Please design the catch that keeps a quadcopter's hinged nose shut. The pilot opens it with one finger before every flight, without tools, and it must snap shut by itself. The nose weighs about 40 g, and in flight ram air may pull on this catch with up to 9 N, away from the tube.

Heights are from the tube's mouth, radii from its axis. The tube is 88 mm outside and 85.4 mm inside. Its window is 11 mm wide and runs from 4.2 to 10.5 mm below the mouth. The nose offers a pocket 12.3 mm wide and 2.3 mm thick, centred on radius 41 mm, from 18 to 24 mm above the mouth. Nothing may stand out noticeably into the airflow. Expect sun and 40 °C. 300 a year.

One piece does it: a leaf, 12 mm wide and 2 mm thick, bonded in the nose's pocket, with a barb that lies in the tube's window. The barb is also the button. Its middle sits 0.2 mm below the tube's surface, where a finger finds it.

To clear the bore at its corners, the barb must move in 1.4 mm. Over the 22.6 mm free length that strains the leaf by 3 x 2 x 1.4 / (2 x 22.6²) = 0.8 %, which ASA bears. With a modulus of 2,000 MPa the finger's force is about 6 N.

The leaf is printed lying on its back, so that it bends along its layers and not across them. The barb's lower side slopes, so the closing nose pushes the leaf in. Its catch has 0.4 mm of play under the window's edge. The 9 N pull bends the barb in by 9 x 2.2 x 22.6² / (2 x 2,000 x 8) = 0.3 mm, of the 1.4 mm that would free it.

The model, in FreeCAD:

```python
"""Nose latch. A leaf whose barb lies in the tube's window, where a finger presses it in. Z is the tube's axis, and the tube's mouth lies at z = 348."""

import FreeCAD as App
import Part
from FreeCAD import Vector

TUBE_R = 44
LATCH_W, LATCH_T, LATCH_ROOT, LATCH_CATCH, LATCH_END = 12, 2, 366, 343.4, 338
LATCH_BACK = 42
LATCH_GRIP = 6
BARB_W = 10


def prism(points, width):
    """A profile of (y, z) points, extruded along X and centred on x = 0."""
    wire = Part.makePolygon([Vector(-width / 2, y, z) for y, z in points + points[:1]])
    return Part.Face(wire).extrude(Vector(width, 0, 0))


inner, top = LATCH_BACK - LATCH_T, LATCH_ROOT + LATCH_GRIP
leaf = prism([(inner, LATCH_END), (LATCH_BACK, LATCH_END), (LATCH_BACK, top - 0.4), (LATCH_BACK - 0.4, top), (inner + 0.4, top), (inner, top - 0.4)], LATCH_W)
barb = prism([(LATCH_BACK, LATCH_END), (TUBE_R - 0.2, LATCH_CATCH - 1.5), (TUBE_R - 0.2, LATCH_CATCH), (LATCH_BACK, LATCH_CATCH)], BARB_W)
latch = leaf.fuse(barb).removeSplitter()

result = latch
Part.show(result)
```
